Hard tap water passes through this tank under a dishwasher's tub before it reaches the wash. Origin in the middle of the lid's underside; y to the rear, z up.
- The lid, 110 x 276 mm with 12 mm corners, is welded on. It has a 104 mm salt filling hole centred at y −81, and a valve that joins two chambers through openings at x 30, y −9 and y 19. A dip tube hangs from the front one to z −60.
- The rear chamber holds at least 0.5 l of resin between two 2 mm sieve plates. Ribs on the lid hold the upper one down at z −11.5.
- Hoses of 10 mm bore end at y 140: inlet at x −28, z −7; outlet at x 28, z −60.
- 2.5 l/min must flow with only 280 mm of water head.
- The tank stands on a support at z −68.
- Cold water and strong brine. 200,000 a year.

Brine rules out plain steel, and the lid is to be welded, so the body is an open PP box with 2.5 mm walls. It is moulded with one slide for both spigots, and its flat rim suits hot-plate welding.

It is 68 mm deep and reaches down to the support. A 2.8 mm cross wall at y 5, between the valve's two openings, parts salt in front from resin behind.

Four ribs on the floor, 10 mm high, carry the lower sieve. They leave a free layer of water under it, where the outlet opens; the inlet opens above the upper sieve. So all the water has to sink through the bed. Between the sieves remain 40 mm: 104 x 129 x 40 mm = 0.54 l.

The spigots have 8 mm bores, the most that a sound wall allows inside a 10 mm hose. They take up much of the small head, so the flow needs testing.

The model, in FreeCAD:

```python
"""Softener. Salt lies in front of the cross wall, resin behind it; the water sinks through the resin from sieve to sieve. z = 0 is the rim."""

import math

import FreeCAD as App
import Part
from FreeCAD import Vector

WALL = 2.5
HOSE_BORE = 10
FILL_BORE = 8
SOFT_W, SOFT_L, SOFT_Y, SOFT_Z, SOFT_H, SOFT_WALL_Y = 110, 276, -47, 44, 68, -42
SOFT_IN = (-28, 105)
SOFT_OUT = (28, 52)
BED_LOW = -53.5
SIEVE_T = 2
SIEVE_RIBS = [(x, 78) for x in (-40, -13, 13, 40)]
DRAFT = 0.5
SLOPE = math.tan(math.radians(DRAFT))


def rounded_outline(width, length, r, z):
    x, y = width / 2, length / 2
    up = Vector(0, 0, 1)
    return Part.Wire([
        Part.makeLine(Vector(-x + r, -y, z), Vector(x - r, -y, z)),
        Part.makeCircle(r, Vector(x - r, -y + r, z), up, 270, 360),
        Part.makeLine(Vector(x, -y + r, z), Vector(x, y - r, z)),
        Part.makeCircle(r, Vector(x - r, y - r, z), up, 0, 90),
        Part.makeLine(Vector(x - r, y, z), Vector(-x + r, y, z)),
        Part.makeCircle(r, Vector(-x + r, y - r, z), up, 90, 180),
        Part.makeLine(Vector(-x, y - r, z), Vector(-x, -y + r, z)),
        Part.makeCircle(r, Vector(-x + r, -y + r, z), up, 180, 270),
    ])


def tub(width, length, depth, r):
    """A rounded block hanging from the rim, narrowing downwards by the draft."""
    inset = depth * SLOPE
    top = rounded_outline(width, length, r, 0)
    bottom = rounded_outline(width - 2 * inset, length - 2 * inset, r - inset, -depth)
    return Part.makeLoft([bottom, top], True, True)


def rectangle(width, length, z):
    x, y = width / 2, length / 2
    return Part.makePolygon([
        Vector(-x, -y, z), Vector(x, -y, z), Vector(x, y, z), Vector(-x, y, z), Vector(-x, -y, z)
    ])


def upright(width, length, height, position):
    """A straight wall standing on position, narrowing upwards by the draft."""
    inset = height * SLOPE
    bottom = rectangle(width, length, 0)
    top = rectangle(width - 2 * inset, length - 2 * inset, height)
    return Part.makeLoft([bottom, top], True, True).translated(position)


back, floor = SOFT_L / 2, WALL - SOFT_H
ports = [(x, z - SOFT_Z - SOFT_H) for x, z in (SOFT_IN, SOFT_OUT)]

cross_wall = upright(SOFT_W - 2, 2.8, -floor, Vector(0, SOFT_WALL_Y - SOFT_Y, floor))
ribs = [
    upright(1.8, 90, BED_LOW - SIEVE_T - floor, Vector(x, y, floor))
    for x, y in SIEVE_RIBS
]
spigot_r = (HOSE_BORE + 0.6) / 2
spigots = [
    Part.makeCone(spigot_r, spigot_r - 17 * SLOPE, 17, Vector(x, back - 1, z), Vector(0, 1, 0))
    for x, z in ports
]
bore_r = FILL_BORE / 2
bores = [
    Part.makeCone(bore_r, bore_r - 20 * SLOPE, 20, Vector(x, back + 16, z), Vector(0, -1, 0))
    for x, z in ports
]

result = tub(SOFT_W, SOFT_L, SOFT_H, 12)
result = result.cut(tub(SOFT_W - 2 * WALL, SOFT_L - 2 * WALL, -floor, 12 - WALL))
result = result.multiFuse([cross_wall] + ribs + spigots)
for bore in bores:
    result = result.cut(bore)
result = result.removeSplitter()

Part.show(result)
```
